A proximity switch counts the turns of a crank by seeing a screw head go past. Please design what holds it.

It mounts on the flat side of an upright profile with a vertical slot for M5 nuts. Measure from that face and from the slot's centreline. The switch is M12 x 1, 45 mm long, with two thin nuts 18 mm across flats. Its axis is level, square to the slot and 56 mm off the face. Its tip points backwards and ends 19.5 mm behind the slot line, which leaves 2 mm to the screw head; its range is 4 mm. The crank's swept space begins 17 mm behind the slot line, so your part must stay ahead of that; only the switch's tip reaches in beside it.

The gap must be adjustable. The cable may be tugged with 20 N along the switch. 12 a year.

One bend does this job: a foot on the profile and an upright that the switch passes through. It is laser cut from 2 mm 5052-H32, which bends without cracking at the 2 mm inside radius.

The foot is 24 mm deep and 44 mm wide. Two 5.5 mm holes, 28 mm apart along the slot, keep it from turning. The upright is 70 mm high, with a 12.5 mm hole 56 mm above the mounting face. That leaves room for the nuts, whose corners reach 10.4 mm from the axis.

The upright's front face stands 14 mm ahead of the slot line, so its back is 29 mm clear of the crank. A nut on each side of the sheet sets the gap.

A 20 N tug bends the upright with 20 x 56 = 1.1 N m, or 38 MPa. The switch moves about 0.6 mm, less than the 2 mm gap.

CAD program (CadQuery, mm):

```python
"""Sensor bracket, drawn lying on its foot. The profile's face is z = 0, the slot's centreline runs along y at x = 14, and x points backwards."""

import cadquery as cq

SIDES = (-1, 1)
CARRIER_T = 2
CARRIER_R = 2
MODULE = 40
SENSOR = (12, 45)
SENSOR_Y = 96
SENSOR_BRACKET, SENSOR_SCREWS = (24, 44, 70), (14, 28)  # foot, width, height; from the upright, and apart


def angle_sheet(foot, width, height):
    """The upright's front face is x = 0, and the foot's underside z = 0."""
    return (
        cq.Workplane("XZ")
        .polyline([(0, 0), (foot, 0), (foot, CARRIER_T), (CARRIER_T, CARRIER_T), (CARRIER_T, height), (0, height)])
        .close()
        .extrude(width / 2, both=True)
        .edges(cq.selectors.NearestToPointSelector((CARRIER_T, 0, CARRIER_T)))
        .fillet(CARRIER_R)
        .edges(cq.selectors.NearestToPointSelector((0, 0, 0)))
        .fillet(CARRIER_R + CARRIER_T)
    )


SENSOR_POINTS = [(SENSOR_SCREWS[0], way * SENSOR_SCREWS[1] / 2) for way in SIDES]

bracket = (
    angle_sheet(*SENSOR_BRACKET)
    .copyWorkplane(cq.Workplane("XY", origin=(0, 0, CARRIER_T)))
    .pushPoints(SENSOR_POINTS)
    .hole(5.5)
    .copyWorkplane(cq.Workplane("YZ", origin=(CARRIER_T, 0, 0)))
    .pushPoints([(0, SENSOR_Y - MODULE)])
    .hole(SENSOR[0] + 0.5)
)

result = bracket
```
